Two shafts meet in the middle of a robot's forearm, where no hand or tool reaches. The coupling travels in on the driving shaft and must find the driven one by itself.

Distances are from the driving shaft's shoulder:
- Driving shaft: 22.01 mm, 31 long, with a 6 mm cross hole at 16 for a spring pin 32 long.
- Driven shaft: involute spline, module 1, 18 teeth, pressure angle 20 degrees, teeth thinned by 0.04 for play, 19.8 outside, from 34 to 58; then a 15 mm neck to 69.
- The coupling turns in a 37 mm bore up to 21, and in a 50 mm bore beyond.
- 43 N m at peak, reversing, 3,830 rpm.
- The driven end must be free to slide a little. It is greased once, at assembly.
- Yearly quantity: 150.

One end must be fast and the other must slide in blind, so the bore has two halves of 32 mm. The fast half is 21.98, pressed on the 22.01 shaft, with a 6 mm hole for the pin. The pin enters the wall by 5 mm a side and ends below the surface.

The other half has the mating 18-tooth spline. It runs from 32 to 64, past both ends of the 24 mm on the shaft, so small length errors do not reduce the contact. If only half the teeth bear, 43 / 0.009 = 4,780 N on 9 x 24 x 1.4 mm makes 16 MPa, low enough for a greased joint that reverses.

The mouth must lead the driven shaft in. A 0.5 mm edge break opens the bore only to 18, so the flat ends of the teeth can butt against the 19.8 spline. The open end therefore has a 2 mm chamfer at 45 degrees, out to 21 and so past the 20.4 roots. It takes up 62 to 64, clear of the contact, which stops at 58. The chamfer centres the shafts, and the driving one is then turned gently until the teeth drop in.

Outside it is a plain 34 cylinder, which leaves 1.5 mm all round in the 37 bore and has nothing to unbalance it. The wall is 6.8 mm over the spline's roots. The material is 42CrMo4, turned, with the spline broached from the open end and the hole drilled in a jig.

The part in CadQuery (millimetres):

```python
"""Spline coupling. z = 0 is the open, splined end; the driving shaft's shoulder is at z = 64, so the brief's distances are 64 - z."""

import math
import cadquery as cq


def polar(radius, angle):
    return radius * math.cos(math.radians(angle)), radius * math.sin(math.radians(angle))


EDGE_BREAK = 0.5
PRESS = 0.012
SPRING_PIN = (3.6, 6, 32)  # ISO 8752: bore, outside, length
PRESSURE_ANGLE = 20
MODULE, TEETH = 1, 18  # involute, and packed with moly paste: 16 MPa at the peak of 43 N m
TWIST_PIN_AT = 16  # from the driving shaft's shoulder
OUTSIDE_D, LENGTH = 34, 64
SHAFT_BORE_D = 22 - 2 * PRESS
SPLINE_BORE_D, SPLINE_LENGTH = 17, 32
MOUTH_D = 21  # of the 45 degree chamfer that finds the driven shaft: past the spline's roots, and 2 deep from the 17 bore


def gap_angle(radius, module, teeth):
    """Half the gap between two involute teeth at a radius, in degrees."""
    pressure, pitch = math.radians(PRESSURE_ANGLE), module * teeth / 2
    here = math.acos(min(1, pitch * math.cos(pressure) / radius))
    return math.degrees(math.pi / 2 / teeth + math.tan(here) - here - math.tan(pressure) + pressure)


def involute_star(module, teeth):
    """The corners round the bore of a hub for an involute spline, one of the hub's teeth on +x."""
    radii = [module * (teeth / 2 + height) for height in (-0.53, 0, 0.6, 1.2)]
    flank = [(r, gap_angle(r, module, teeth)) for r in radii]
    tooth = [*((r, -angle) for r, angle in flank[::-1]), *flank]
    return [polar(r, angle + 360 * k / teeth) for k in range(teeth) for r, angle in tooth]


outer, shaft, bore = OUTSIDE_D / 2, SHAFT_BORE_D / 2, SPLINE_BORE_D / 2

# (radius, z) corners of the turned piece, with the edges broken
profile = [
    (outer - EDGE_BREAK, 0),
    (outer, EDGE_BREAK),
    (outer, LENGTH - EDGE_BREAK),
    (outer - EDGE_BREAK, LENGTH),
    (shaft + EDGE_BREAK, LENGTH),
    (shaft, LENGTH - EDGE_BREAK),
    (shaft, SPLINE_LENGTH),
    (bore + EDGE_BREAK, SPLINE_LENGTH),
    (bore, SPLINE_LENGTH - EDGE_BREAK),
    (bore, EDGE_BREAK),
    (bore + EDGE_BREAK, 0),
]
coupling = cq.Workplane("XZ").polyline(profile).close().revolve(360, (0, 0), (0, 1))

spline = cq.Workplane("XY").polyline(involute_star(MODULE, TEETH)).close().extrude(SPLINE_LENGTH)
mouth = (
    cq.Workplane("XZ")
    .polyline([(0, 0), (MOUTH_D / 2, 0), (0, MOUTH_D / 2)])
    .close()
    .revolve(360, (0, 0), (0, 1))
)
pin_hole = (
    cq.Workplane("XZ")
    .center(0, LENGTH - TWIST_PIN_AT)
    .circle(SPRING_PIN[1] / 2)
    .extrude(OUTSIDE_D, both=True)
)

result = coupling.cut(spline).cut(mouth).cut(pin_hole)
```
